Fingers alone tighten a small pipe clamp with this nut, at up to 2 N·m, which puts 2 kN into its M5 x 0.8 bolt. It bears on a steel washer of 12 mm outside and 5.3 mm inside diameter. Taking the washer's top as datum, the bolt's end stands up to 23 mm above it when tight and about 7 mm when the nut is started.

Beside it lies the clamp's ring, a cylinder of 21 mm radius whose axis is 25.5 mm from the bolt's and 13.8 mm below the datum. Neighbouring fittings leave a circle of 32 mm diameter for turning. The clamp stays tight through bake-outs at 150 °C and is wiped with alcohol in clean rooms. Yearly need: 50,000.

Load held for long at 150 °C rules out zinc, which creeps, so the nut is die cast in A380. It is nickel plated, then drilled and tapped.

The hub is 9.6 mm across at its foot and 12 mm tall, tapped right through. Its face carries 2000 / 48 mm² = 42 MPa. A countersink of 5.6 mm starts the thread.

The die parts in the plane of the wings, which taper 3.5 degrees. They begin 3 mm above the washer and sweep outward as they rise; at full span from the foot they would strike the ring. They end 27 mm up, above the bolt's end, and stand over 8 mm apart, so the bolt passes between them.

A 28 mm span puts the fingers at about 10 mm radius, so 2 N·m takes 100 N from each. The 4.2 mm wings then see roughly 50 MPa in bending above the hub. A recess 0.6 mm deep in each face gives grip.

CAD program (CadQuery, mm):

```python
"""Wing nut."""

from math import radians, tan
import cadquery as cq

THREAD_D = 5
HUB_D, HUB_TOP_D, HUB_H, HUB_EDGE_R = 9.6, 8, 12, 0.3
NUT_MOUTH_D = 5.6  # countersink that starts the thread
NUT_H, WING_SPAN, WING_T = 27, 28, 4.2
WING_GAP = 9
WING_FOOT, WING_BELLY, WING_ROOT = (4, 3), (10, 12), (4.2, 11.5)  # radius and height on the wing's outline
WING_CORNER_R, WING_EDGE_R, WING_DRAFT = 1, 0.5, 3.5
RECESS = [(6.2, 16), (9.9, 16), (12.9, 25), (6.2, 25)]  # corners, as radius and height
RECESS_R, RECESS_DEPTH, RECESS_DRAFT = 2.1, 0.6, 25
tapped = True

# One wing, drafted from its middle plane
tip = (WING_SPAN / 2, NUT_H)
outline = (
    cq.Workplane("XZ")
    .moveTo(*WING_FOOT)
    .threePointArc(WING_BELLY, tip)
    .lineTo(WING_GAP / 2, NUT_H)
    .lineTo(*WING_ROOT)
    .lineTo(THREAD_D / 2, WING_ROOT[1])
    .lineTo(THREAD_D / 2, WING_FOOT[1])
    .close()
    .val()
)
corners = sorted(outline.Vertices(), key=lambda v: v.X)[-3:]
outline = outline.fillet2D(WING_CORNER_R, corners)
inset = WING_T / 2 * tan(radians(WING_DRAFT))
cheek = outline.offset2D(-inset, "intersection")[0].translate(cq.Vector(0, -WING_T / 2, 0))
wing = (
    cq.Workplane(obj=cq.Solid.makeLoft([outline, cheek]))
    .faces("<Y")
    .edges()
    .fillet(WING_EDGE_R)
)

# Finger recess in each face
recess = cq.Sketch().polygon(RECESS + RECESS[:1]).vertices().fillet(RECESS_R)
wing = (
    wing.copyWorkplane(cq.Workplane("XZ", origin=(0, -WING_T / 2, 0)))
    .placeSketch(recess)
    .cutBlind(-RECESS_DEPTH, taper=RECESS_DRAFT)
)
wings = wing.mirror("XZ", union=True).mirror("YZ", union=True)

# Hub, tapped M5 right through
shoulder = (HUB_TOP_D / 2, HUB_H - HUB_TOP_D / 2 * tan(radians(WING_DRAFT)))
hub = (
    cq.Workplane("YZ")
    .polyline([(0, 0), (HUB_D / 2, 0), shoulder, (0, HUB_H)])
    .close()
    .revolve(360, (0, 0), (0, 1))
    .edges(cq.selectors.RadiusNthSelector(0))
    .fillet(HUB_EDGE_R)
)
nut = wings.union(hub)
if tapped:
    nut = nut.copyWorkplane(cq.Workplane("YX")).cskHole(THREAD_D, NUT_MOUTH_D, 90)

result = nut
```
